A table joins the lower and upper halves of a fixture that holds work under two screwdrivers. Measure from its centre; y points to the rear.

- Below: two upright plates, 10 mm thick and 152 mm long, centred at x = ±29. Each has M4 threads in its top edge at y = ±56 and a hole for a 3 mm dowel at y = 0.
- Above: two upright plates, 8 mm thick, centred at x = ±21, from y = -72 to 70. Each has M4 threads in its foot at y = ±38 and holes for 3 mm dowels at y = ±56.
- The upper plates set where the work sits, so they must come back to the same place after dismantling.
- Load: up to 230 N downward at y = -52, shared by both sides.
- Yearly need: 120.

The upper plates stand 8 mm further in than the lower ones, so the table has to carry load sideways over that step. Half of 230 N at 8 mm gives 0.9 N m. Even if only 50 mm of length works, an 8 mm plate sees about 2 MPa.

Thickness is really set by the screws. M4 heads sink 4.5 mm from both faces, which leaves 3.5 mm under each head. Only the lower ones must sink:
- The upper heads lie right beside the upper plates, with 0.1 mm between counterbore and plate. Standing proud, they would still clear the plates by 0.5 mm. So their counterbores should go: M4 x 16 screws in place of M4 x 12 still hold in 8 mm of thread, and all holes can then be made from below.
- The lower heads reach slightly over the lower plates, so the upper half is screwed on first.

Six dowel holes are reamed to 2.98 mm, so that 3 mm dowels always press in here and slip into the neighbours. They fix the position; the screws only clamp.

The plate is 68 x 152 mm, flush with the lower plates outside. It is 6061-T6, milled from both sides and left bare, as anodising would narrow the dowel holes.

CAD program (CadQuery, mm):

```python
"""Stand top.

z = 0 is its underside. STAND_FRONT, UPRIGHT_SCREWS and UPRIGHT_PINS count from the screwdrivers' line, 52 in front of its centre.
"""

import cadquery as cq

BOTH = (-1, 1)
CLEAR = {3: 3.4, 4: 4.5, 5: 5.5, 6: 6.6, 8: 9.0}
COUNTERBORE = {3: (6.2, 3.5), 4: (7.8, 4.5), 5: (9, 5.5), 6: (11, 6.5), 8: (14, 8.5)}
PIN_SEAT = {2.5: 2.48, 3: 2.98, 5: 4.97, 8: 7.97}  # reamed under size, so that an m6 pin is always tight
STAND_X = 29
STAND_T = 10
STAND_FRONT = -24
STAND_L = 152
STAND_TOP_T = 8
STAND_Y = STAND_FRONT + STAND_L / 2
STAND_SCREWS = (-56, 56)
UPRIGHT_X = 21
UPRIGHT_SCREWS = (14, 90)
UPRIGHT_PINS = (-4, 108)

half = STAND_X + STAND_T / 2
top = (
    cq.Workplane("XY")
    .box(2 * half, STAND_L, STAND_TOP_T, centered=(True, True, False))
    .faces(">Z")
    .workplane(origin=(0, 0, STAND_TOP_T))
    .pushPoints([(s * STAND_X, y) for s in BOTH for y in STAND_SCREWS])
    .cboreHole(CLEAR[4], *COUNTERBORE[4])
    # from below, local y runs towards -y
    .faces("<Z")
    .workplane(origin=(0, 0, 0))
    .pushPoints([(s * UPRIGHT_X, STAND_Y - y) for s in BOTH for y in UPRIGHT_SCREWS])
    .cboreHole(CLEAR[4], *COUNTERBORE[4])
    .pushPoints([(s * STAND_X, 0) for s in BOTH] + [(s * UPRIGHT_X, STAND_Y - y) for s in BOTH for y in UPRIGHT_PINS])
    .hole(PIN_SEAT[3])
)

result = top
```
